A waiter robot weighs its upper tray to notice when guests have taken their dishes. This part lies between load cell and tray. Datum: tray centre, y rearward.
- Load cell below: single point, 20 kg, 30 wide, with M6 threads at ±7.5/-13. It is the only support in normal use. Round the threads lies a shim, 34 x 24 and 2 thick, which keeps this part off the rest of the cell.
- Four overload stops below, 1.5 mm under this part, with heads 10 across at ±84/-27 and ±104/90. They need metal above them.
- Tray: 390 x 290 and 18 high. Its body measures 362 x 262 just under the 14 wide rim and slopes inward by 25° below. It stands on four feet, 20 across and 4 high, stuck to this part.
- The tray must lift off freely but not slide. Nothing may show beyond its rim.
- Load: 5 kg of dishes, sometimes a hand with 150 N.
- Food spills, wiping, and fingers at the edges.
- 150 a year.

Whatever the pan weighs uses up some of the cell's range, so it is aluminium: 5 mm 5052, laser cut and folded, then anodised against spills. The edges get a small milled break, because fingers reach them.

The plate is 320 x 220. It holds the feet near the tray's corners, at ±140/±90, and stays hidden under the rim. In the middle of each side a tab 40 wide runs out and folds up 22 high, about the least that a 32 mm die can fold in 5 mm sheet. The tabs stand under the rim, about a millimetre off the tray's sloping body, so the tray finds its place, can't slide, and lifts straight off.

Full dishes put about 25 N on each pair of feet. At the shim's edge that bends the plate by 25 x 123 = 3 N m. At least 140 mm of width is left there, which would see 5 MPa if all of it shared. The shim's 24 mm alone would see 3075 / 100 = 31 MPa, still well under yield. A 150 N hand on the tray's front edge bends the plate over the shim's front edge, 120 mm behind: 150 x 120 = 18 N m. The front stops hardly help, as they stand only 14 mm ahead of the cell's screws. In 3 mm sheet that would be 18000 / 480 = 38 MPa over the full width, but the plate is held only on the shim. Its 34 mm alone would see 18000 / 51 = 353 MPa, and 5052-H32 yields at 193. The true peak lies between, so 3 mm can't be relied on. So the pan is 5 mm thick: then even the 34 mm alone see only 18000 / 142 = 127 MPa, for about 0.35 kg more. On a side edge the hand bends the plate harder, by 150 x 178 = 27 N m, and there only the shim's 24 mm hold it: alone they would see 26700 / 100 = 267 MPa even at 5. The stops do help on that side, as they stand 84 and 104 out, but only once the plate has sunk 1.5 mm. So the first pan must be pressed with 150 N at the middle of a side edge. If it stays bent, the stops must be set closer, yet clear of the pan under full dishes. The cell has to bear 150 x 132 = 20 N m lengthwise and up to 150 x 195 = 29 N m sideways as well, which its data sheet must allow.

Two holes of 64 and two of 50 save weight. They are placed so that solid metal remains over all four stops.

CAD program (build123d, mm):

```python
"""Weighing pan."""

import math
from build123d import *

CLEAR = {3: 3.4, 4: 4.5, 5: 5.5, 6: 6.6, 8: 9}  # clearance holes
SIDES = (1, -1)  # left, right
TRAY_W = 390
TRAY_D = 290
TRAY_RIM = 14
UPPER_TRAY_Y = -295
TRAY_CATCH = 13
CELL_Y = -255
CELL_PITCH = 106
CELL_HOLES_X = 7.5
PAN_W = 320
PAN_D = 220
PAN_T = 5  # 3 could yield at the shim under a hand on the tray's front edge
PAD_H = 4


def sin(angle):
    return math.sin(math.radians(angle))


def cos(angle):
    return math.cos(math.radians(angle))


def flange(start, end, thickness, height, angle=90):
    """A flange folded up on the edge start to end of a sheet that lies to its left on z = 0."""
    along = Vector(end) - Vector(start)
    with BuildPart() as part:
        with BuildSketch(Plane(start, x_dir=(along.Y, -along.X, 0), z_dir=-along)):
            with Locations((0, 2 * thickness)):
                Circle(2 * thickness)
                Circle(thickness, mode=Mode.SUBTRACT)
                Polygon((0, 0), (0, -4 * thickness), (4 * thickness * sin(angle), -4 * thickness * cos(angle)), align=None, mode=Mode.INTERSECT)
            with Locations(Pos(0, 2 * thickness) * Rot(0, 0, angle - 90) * Pos(thickness, 0)):
                Rectangle(thickness, height - 2 * thickness, align=Align.MIN)
        extrude(amount=-along.length)
    return part.part


def holes(points, diameter):
    """Round holes in the open sketch."""
    with Locations(*points):
        Circle(diameter / 2, mode=Mode.SUBTRACT)


tab, lip = 40, PAN_T + PAD_H + TRAY_CATCH
x, y = TRAY_W / 2 - TRAY_RIM - PAN_T, TRAY_D / 2 - TRAY_RIM - PAN_T
with BuildPart() as part:
    with BuildSketch():
        RectangleRounded(PAN_W, PAN_D, 20)
        Rectangle(2 * x, tab)
        Rectangle(tab, 2 * y)
        holes([(side * CELL_HOLES_X, CELL_Y - CELL_PITCH / 2 - UPPER_TRAY_Y) for side in SIDES], CLEAR[6])
        holes([(side * 104, 22) for side in SIDES], 64)
        holes([(0, side * 68) for side in SIDES], 50)
    extrude(amount=PAN_T)
    for side in SIDES:  # tabs that keep the tray from sliding
        add(flange((side * x, -side * tab / 2), (side * x, side * tab / 2), PAN_T, lip))
        add(flange((side * tab / 2, side * y), (-side * tab / 2, side * y), PAN_T, lip))

result = part.part
```
